- Task: hold apart the inner rings of two 32007 taper roller bearings, mounted back to back on an upright shaft, and so set their end play.
- The shaft is steel, 35 mm in diameter.
- The outer rings stand against both sides of a shoulder in an aluminium housing. The shoulder is 24 mm long with a 55 mm bore.
- The spacer may touch the inner rings' faces up to 41 mm diameter; beyond that come rollers and cage.
- A shaft nut clamps the rings and the spacer with up to 10 kN.
- The rollers must run without end play, winter and summer.
- Greased and sealed in. Ten a year.

Apart from the bearings' own widths, end play is the difference between two lengths: the housing's shoulder and this spacer. If both are aluminium, they grow alike with temperature, and their lengths add no play. So the spacer is 6061-T6, like its housing neighbour, although the shaft is steel.

It is a plain turned ring, 25 mm long before it is fitted. At assembly its end is faced until the rollers have no play, which is simpler than holding two separate parts to a few hundredths. By normal tolerances each bearing may be 0.2 mm wider overall and its inner ring 0.12 mm narrower, so the gap between the inner rings can reach 24 + 2 × 0.32 = 24.64 mm. A 24 mm ring would then be up to 0.64 mm too short, and the nut would load the rollers instead of the spacer. At 25 mm there is always something to face off: 0.36 mm at the widest gap, and 1 mm at the narrowest.

The outside is 41 mm, the largest that clears the rollers, and it leaves 7 mm to the shoulder's bore. The 35.2 mm bore slides over the shaft. Small chamfers keep burrs off the rings' faces; at the faced end they are cut again after facing. They leave about 250 mm² at each end, so a 10 kN clamp gives 40 MPa there.

The part in CadQuery (millimetres):

```python
"""Inner spacer."""

import cadquery as cq

LEAD_IN = 0.4
SLIP = 0.2
BEARING = (35, 62, 18)
CONE_SHOULDER = 41
BEARING_Z = (120, 162)
SHOULDER_FOOT = BEARING_Z[0] + BEARING[2]
FACING = 1  # stock on the upper end; the bearings' tolerances can open the gap by 0.64

# faced to give the rollers no end play, then chamfered again
result = (
    cq.Workplane("XY", origin=(0, 0, SHOULDER_FOOT))
    .circle(CONE_SHOULDER / 2)
    .circle((BEARING[0] + SLIP) / 2)
    .extrude(BEARING_Z[1] + FACING - SHOULDER_FOOT)
    .faces("|Z")
    .edges()
    .chamfer(LEAD_IN)
)
```
